Rain, sun and hose water fall on the top of a robot's cabinet, 645 x 420 mm outside with 35 mm corner radii, and a removable lid must lap its upper edge and clear wiring that rises 12 mm above it. From the cabinet's centre, x forward, the lid carries two 0.45 kg satellite antennas on 95 mm posts with M10 screws at x ±272.5, two 16 mm antenna sockets at x ±207.5, and two 22 mm lamps at x 262.5, y ±148. M4 screws enter the frame from both sides at x -206 and 218, 7 mm below the cabinet's upper edge, where a foam seal also needs room; 200 lids are needed a year.

A shallow hood of this size suits vacuum forming: one tool, one sheet and no welded corners. At 200 a year an injection mould this large would be hard to justify. ASA keeps its strength and colour in sunlight.

The formed wall is 2.9 mm. The lid is 45 mm high and its rim 656 x 431 mm, which leaves 2.4 mm round the cabinet at the rim and about 1.7 mm at the cabinet's upper edge. That takes up forming tolerance and gives the foam something to close.

The sides draft by 3° so that the lid leaves its tool. A 26 mm bevel runs round the top and sheds water, and 8 mm radii keep the sheet from thinning at the creases.

The top stays flat for posts, sockets and lamps. After trimming, all holes are drilled in a jig, the side ones 5 mm for M4.

The part in CadQuery (millimetres):

```python
"""Lid. The cabinet's centre lies at x = 132.5, y = 0; z = 0 is the lid's rim, 14 below the cabinet's upper edge."""

import math
import cadquery as cq

SIDES = (-1, 1)  # right, left
CLEAR = {3: 3.4, 4: 4.5, 5: 5.5, 6: 6.6, 8: 9, 10: 11, 12: 13}
BODY_REAR, BODY_FRONT, BODY_Y, BODY_R = -190, 455, 210, 35
SEAM_X = (-121, 398)
PANEL_X = sum(SEAM_X) / 2
SOCKET_D = 16
LID_Z, LID_TOP, LID_T, LID_LAP = 775, 820, 2.9, 5.3  # a formed lid needs 2 of play round the skin that it laps
LID_BEVEL, LID_DRAFT, LID_SCREW_Z, LID_SCREW_X = 26, 3, 782, 212
LID_SCREWS = [(PANEL_X + s * LID_SCREW_X, LID_SCREW_Z) for s in SIDES]
ANTENNA_X = (-140, 405)
COAX_OFF = 55
LAMP_X = 395
LAMP_Y = 148
BUTTON_D = 22


def lid_form(inset, below=0):
    """The lid's outside, or with inset = its wall the room inside. Its rim lies at z = 0."""
    grow = LID_LAP - inset + below * math.tan(math.radians(LID_DRAFT))
    plan = (
        cq.Sketch()
        .rect(BODY_FRONT - BODY_REAR + 2 * grow, 2 * (BODY_Y + grow))
        .vertices()
        .fillet(BODY_R + grow)
        .reset()
    )
    return (
        cq.Workplane("XY", origin=((BODY_FRONT + BODY_REAR) / 2, 0, -below))
        .placeSketch(plan)
        .extrude(LID_TOP - LID_Z - inset + below, taper=LID_DRAFT)
        .faces(">Z")
        .edges()
        .chamfer(LID_BEVEL - 0.55 * inset)
        .edges()
        .filter(lambda e: e.Center().z > 1 and abs(e.startPoint().z - e.endPoint().z) < 0.01)
        .fillet(8 - inset)
    )


COAX_X = (ANTENNA_X[0] + COAX_OFF + 10, ANTENNA_X[1] - COAX_OFF - 10)
LID_HOLES = {BUTTON_D + 0.5: [(LAMP_X, s * LAMP_Y) for s in SIDES], CLEAR[10]: [(x, 0) for x in ANTENNA_X], SOCKET_D + 0.5: [(x, 0) for x in COAX_X]}


def make_lid():
    lid = lid_form(0).cut(lid_form(LID_T, 1))
    for d, centres in LID_HOLES.items():
        lid = lid.cut(
            cq.Workplane("XY", origin=(0, 0, LID_TOP - LID_Z))
            .pushPoints(centres)
            .circle(d / 2)
            .extrude(-LID_T)
        )
    screws = (
        cq.Workplane("XZ")
        .pushPoints([(x, z - LID_Z) for x, z in LID_SCREWS])
        .circle((CLEAR[4] + 0.5) / 2)
        .extrude(BODY_Y + LID_LAP, both=True)
    )
    return lid.cut(screws)


result = make_lid()
```
